Flail blades hang in pairs on a mower's rotor, each pair on one bolt between two lugs. Design the lug.

- Datum: rotor axis.
- Rotor tube: 88.9 outside, steel, turning at 2,790 rpm.
- Blade bolt: M10, parallel to the rotor, 68 from the axis.
- The lugs of a pair stand 7 apart, with a bush and two blades between them. The next pair follows at 34.7 pitch.
- The blades bend outward, over the lugs, from a radius of 116.
- Pull of blades, bush and bolt at full speed: 1,640 N a pair, 820 N a lug. Stones add shocks.
- Every lug must weigh the same within close limits, for balance.
- Number needed: 11,200 a year.

Eleven thousand equal, flat pieces suit the laser, which also keeps their mass alike without a tool. I use 5 mm S355, as it welds well to the tube.

The foot is cut to the tube's radius of 44.45 mm, so that the weld gap is even. It is about 45 mm wide there and tapers outward, since a stone's blow bends the lug most at its root. The head ends at a radius of 84 mm with 14 mm corners, well below the blades' bend at 116.

The bolt's hole is 10.3 mm. Across it, 25 mm of width remain: 820 N / (25 × 5 mm) = 7 MPa. The hole's edge bears 820 / (10.3 × 5) = 16 MPa. The steady pull is thus a small part of what the steel stands, and the rest is kept for stones and wear. Beyond the hole 10.8 mm of steel are left.

The part in CadQuery (millimetres):

```python
"""Flail lug."""

import cadquery as cq

ROTOR_D = 88.9
FLAIL_R = 68
FLAIL_LUG_T = 5

lug = (
    cq.Workplane("XY")
    .polyline([(30, -24), (FLAIL_R + 16, -15), (FLAIL_R + 16, 15), (30, 24)])
    .close()
    .extrude(FLAIL_LUG_T / 2, both=True)
    .edges("|Z")
    .edges(">X")
    .fillet(14)
    .faces(">Z")
    .workplane(origin=(0, 0, 0))
    .circle(ROTOR_D / 2)
    .cutThruAll()
    .faces(">Z")
    .workplane(origin=(0, 0, 0))
    .pushPoints([(FLAIL_R, 0)])
    .hole(10.3)
)

result = lug
```
